A glass mirror has to be fixed inside the lid of a pocket makeup case, with nothing showing round its edges. Two equal pieces of this part do it. They run lengthwise, centred 15 mm either side of the mirror's long centre line.

- Mirror: 114.5 × 59 × 1.3 mm, 22 g, silvered on the back, which is the face to be held.
- Lid: moulded ABS, slightly uneven, with a recess 2.2 mm deep. The glass must end at least 0.2 mm inside the recess's rim.
- The mirror hangs at any angle and is pressed when it is wiped.
- The silvering must not be attacked.
- Placed by hand; 200,000 pieces a year.

Glass on an uneven moulding needs a soft layer, or it bears on high spots and can crack when it is wiped. Double-sided foam tape with acrylic adhesive gives that layer and the bond in one piece; the grade has to be one that is safe on silvering.

The recess allows 2.2 − 1.3 − 0.2 = 0.7 mm of tape. Foam 0.5 mm thick leaves the glass 0.4 mm inside the rim.

Each strip is 100 × 12 mm. It stops 7.25 mm short of the mirror's ends, so a strip laid slightly askew stays hidden. At the given spacing, 18 mm of glass spans the gap between the strips and 8.5 mm overhangs outside them. Two strips hold 22 g on about 24 cm², so the weight hardly loads the adhesive.

The strips are cut from the roll on a steel-rule die. Their corners are rounded to 2 mm.

CAD program (OpenSCAD, mm):

```openscad
// Mirror tape.

$fn = 96;

TAPE_L = 100;
TAPE_W = 12;
TAPE_T = 0.5;
TAPE_R = 2;

linear_extrude(height = TAPE_T)
    offset(r = TAPE_R)
        square([TAPE_L - 2 * TAPE_R, TAPE_W - 2 * TAPE_R], center = true);
```
